Please do the landing leg for our spraying drone. It leans outward 16.5° and also carries a corner of the liquid tank. All positions are along the leg, from the skid's axis at the bottom.

The skid's fitting has a round 25.25 mm bore that bottoms at 14 mm, and an M4 cross bolt at 28 mm. The upper socket has the same bore; its mouth is at 428 mm, its cross bolt at 446.2 mm and its end at 468.2 mm. Both bolts run fore and aft. The tank's bracket is a split block with a 25 mm round groove, centred at 264 mm. A 4 mm pin sticks out of it into the leg's inboard side.

In the worst landing the ground pushes straight up on the skid with 480 N. The whole craft has a tight mass limit and a tight price. Fertiliser, mud and washing every day. 240 a year.

The upward force acts at a lever of 428 × sin 16.5° = 122 mm about the upper socket's mouth, which gives 58 N m. A 25 × 1.5 mm tube has a section modulus of 614 mm³, so it sees 95 MPa. 6061-T6 yields at about 240 MPa. It is stock tube, which serves the price, and weighs about 136 g.

It is sawn to 454.2 mm, the distance between the two seats. The 4.2 mm bolt holes go through fore and aft, 14 mm from the bottom end and 22 mm from the top. They lie on the sides that bending hardly stresses.

The tank's pin needs a 4.1 mm hole in the inboard wall, 250 mm from the bottom end. That side is stressed, but the lever there is only 75 mm: about 70 MPa, before the local rise at the hole's edge. The tube is anodised against fertiliser.

The part in CadQuery (millimetres):

```python
"""Leg, along z from its bottom end, which lies 14 mm up the leg from the skid's axis; -x is inboard."""

import math
import cadquery as cq

ARM_Z = 502                 # all arm tubes lie at this height
LEG_D, LEG_WALL = 25, 1.5
FLOOR_T = 4
FRAME_H = 46
FLOOR_Z = ARM_Z - FRAME_H / 2
LEG_ANGLE = 16.5
FOAM_D = 33
SKID_Z = FOAM_D / 2
LEG_RISE = (FLOOR_Z - FLOOR_T - SKID_Z) / math.cos(math.radians(LEG_ANGLE))   # skid axis to lower plate, along the leg
SOCKET_SEAT = 10
SOCKET_BOLT = 32
TEE_SEAT = 14
TEE_BOLT = 28
BOLT_HOLE = 4.2
LEG_L = round(LEG_RISE - SOCKET_SEAT - TEE_SEAT, 1)
TANK_SADDLE = 264
SADDLE_PIN = (4, 6)

LEG_HOLES = (
    cq.Workplane("XZ", origin=(0, LEG_D / 2, 0))
    .pushPoints([(0, z - TEE_SEAT) for z in (TEE_BOLT, LEG_RISE - SOCKET_BOLT)])
    .circle(BOLT_HOLE / 2)
    .extrude(LEG_D)
)
LEG_PIN_HOLE = (
    cq.Workplane("YZ", origin=(-LEG_D / 2, 0, TANK_SADDLE - TEE_SEAT))
    .circle((SADDLE_PIN[0] + 0.1) / 2)
    .extrude(2 * LEG_WALL)
)

leg = (
    cq.Workplane("XY")
    .circle(LEG_D / 2)
    .circle(LEG_D / 2 - LEG_WALL)
    .extrude(LEG_L)
    .cut(LEG_HOLES)
    .cut(LEG_PIN_HOLE)
)

result = leg
```
